Behind each of two toothed racks in a robot's swing drive, a steel tube of 95 mm outside and 85 mm bore keeps dirt out and semi-fluid grease in. This part closes the tube's far end for good. The rack, 80 mm across, comes to 16 mm from that end. The two racks always move opposite ways and their tubes are joined through the gear case, so little air has to leave, but pressure from warming must not build up. There is no other load. The tubes lie level, and four closures are needed a year.

This is a lid with almost no load, so a flat disc of S235 cut by laser is enough. It is 3 mm thick, which is easy to weld to the tube's 5 mm wall.

At 90 mm diameter it covers the 85 mm bore by 2.5 mm all round and leaves a 2.5 mm step to the tube's outside. The fillet weld lies in that step and does not stand out past the tube.

A 4 mm vent sits 35 mm from the centre. Fitted with the vent at the top, the disc lets warm air out while the grease stays below the hole. The disc lies on the tube's end face, so it takes nothing from the rack's 16 mm of free space.

The part in CadQuery (millimetres):

```python
"""Sleeve end."""

import cadquery as cq

PANEL_T = 3.04
SWING_BARREL_D = 95
SLEEVE_WALL = 5


result = (
    cq.Workplane("XY")
    .circle((SWING_BARREL_D - SLEEVE_WALL) / 2)
    .moveTo(0, 35)
    .circle(4 / 2)  # the vent
    .extrude(PANEL_T)
)
```
